Under the gripper's carriage of a robot arm, something solid has to meet the shock absorbers at the ends of the stroke.

Measure from the beam's face and its middle line.

- Two absorbers face each other along the middle line, 14 mm above the face. Their heads are 18 mm across. Pressed home, the heads are 1,320 mm apart.
- The carriage must then have moved 1,230 mm from end to end.
- Carriage plate: its underside is 28 mm above the face. Three holes for M6 screws lie on the middle line, at its centre and 30 mm to either side; the screws reach 12 mm below the plate.
- Switch dogs on the beam begin 18 mm to one side of the middle line.
- Force: up to 3.1 kN along the beam, either way.
- One per robot, 40 a year.

The length follows from the stroke: 1,320 - 1,230 = 90 mm. One bar serves both ends, so its length alone sets the travel between the absorbers.

I saw it from 25 mm square 6061-T6 bar and add only three threads. Hung under the plate, it fills the height from 3 to 28 mm above the beam. The absorber heads span 5 to 23, so they land wholly on its ends. Half its width is 12.5 mm, which clears the switch dogs by 5.5.

Three M6 threads, 18 mm deep, take the screws through the plate. If friction gives way, 3.1 kN over three screws is 51 MPa in shear. The blow acts 14 mm below the plate and tips the bar with 43 N m, little for screws spread over 60 mm.

The model, in FreeCAD:

```python
"""Reach striker. z = 0 is its top, against the carriage plate, 28 mm above the beam's face."""

import FreeCAD as App
import Part
from FreeCAD import Vector

PITCH = {4: 0.7, 5: 0.8, 6: 1, 8: 1.25, 10: 1.5, 12: 1.75, 16: 2}
CORE = {4: 3.3, 5: 4.2, 6: 5, 8: 6.8, 10: 8.5, 12: 10.2, 16: 14}
Y_RANGE = (-745, 485)
Y_ABSORBER = {"length": 73, "head": (18, 7)}
Y_STRIKER = {"w": 25, "h": 25, "screw": 6, "screws": (-30, 0, 30)}
Y_SLIDE = {"span": Y_RANGE, "stops": (-670, 810), "absorber": Y_ABSORBER, "striker": Y_STRIKER}
UP = Vector(0, 0, 1)


def holes(shape, points, way, d, depth):
    """Round holes into the face that looks along way."""
    for point in points:
        shape = shape.cut(Part.makeCylinder(d / 2, depth, point, -way))
    return shape


def tapped(shape, points, way, m, depth):
    """Blind threads, drilled three pitches deeper."""
    shape = holes(shape, points, way, m, depth)
    return holes(shape, points, way, CORE[m], depth + 3 * PITCH[m])


def striker_length(slide):
    """It presses an absorber home at each end of the range."""
    absorber = slide["absorber"]
    return slide["stops"][1] - slide["stops"][0] - 2 * (absorber["length"] + absorber["head"][1]) - slide["span"][1] + slide["span"][0]


slide = Y_SLIDE

striker = slide["striker"]
length, w, h = striker_length(slide), striker["w"], striker["h"]
part = Part.makeBox(length, w, h, Vector(-length / 2, -w / 2, -h))
part = tapped(part, [Vector(u, 0, 0) for u in striker["screws"]], UP, striker["screw"], 3 * striker["screw"])

result = part
Part.show(result)
```
